- Seals the screw joint between a coffee pot's boiler and its upper chamber.
- Datum: the chamber's seat; distances run downward.
- Groove in the chamber: 81 mm across and 3.6 mm high. The part enters past a 79.2 mm lip, which must hold it when the pot is open.
- Above, flush with the seat, lies a filter plate, 73 mm across. Its rim is flat down to 64 mm; inside that, it bulges downward through the part.
- From below comes the boiler's rim, 78.8 mm outside, with a funnel's 76 mm flange flush in it. Closed, both stand 3.0 mm below the datum.
- It must seal both, at 1.5 bar and 120 °C.
- Hand torque is about 5 Nm.
- The user replaces it without special tools.
- 200,000 a year, plus spares.

Silicone stands the heat and the coffee, and at 50 Shore A it can be bent past the lip by hand. The lip then holds 0.9 mm of its edge all round.

The ring is 3.5 mm thick. The closed joint leaves 3.0, a squeeze of 14%. Reaching that takes an estimated 8 Nm. At 5 Nm the squeeze is smaller, and its tightness has to be tested.

The outside is 81 mm, so the groove backs the whole edge. The 63.5 mm bore lets the ring support the filter's flat rim right up to the bulge. One flat face therefore covers boiler rim and funnel flange together.

It is compression moulded, with the parting line half-way up the edges, away from the sealing faces. Corners are rounded by 0.5 mm.

CAD program (OpenSCAD, mm):

```openscad
// Gasket, unsqueezed. Z = 0 is its lower face, and Z points up; the top face, at Z = 3.5, meets the chamber's seat.

$fn = 96;

// 50 Shore A
gasket_d = 81;
gasket_bore = 63.5;
gasket_t = 3.5;
edge_r = 0.5;

module gasket() {
    rotate_extrude($fn = 256)
        translate([gasket_bore / 2, 0])
            offset(r = edge_r)
                offset(delta = -edge_r)
                    square([(gasket_d - gasket_bore) / 2, gasket_t]);
}

gasket();
```
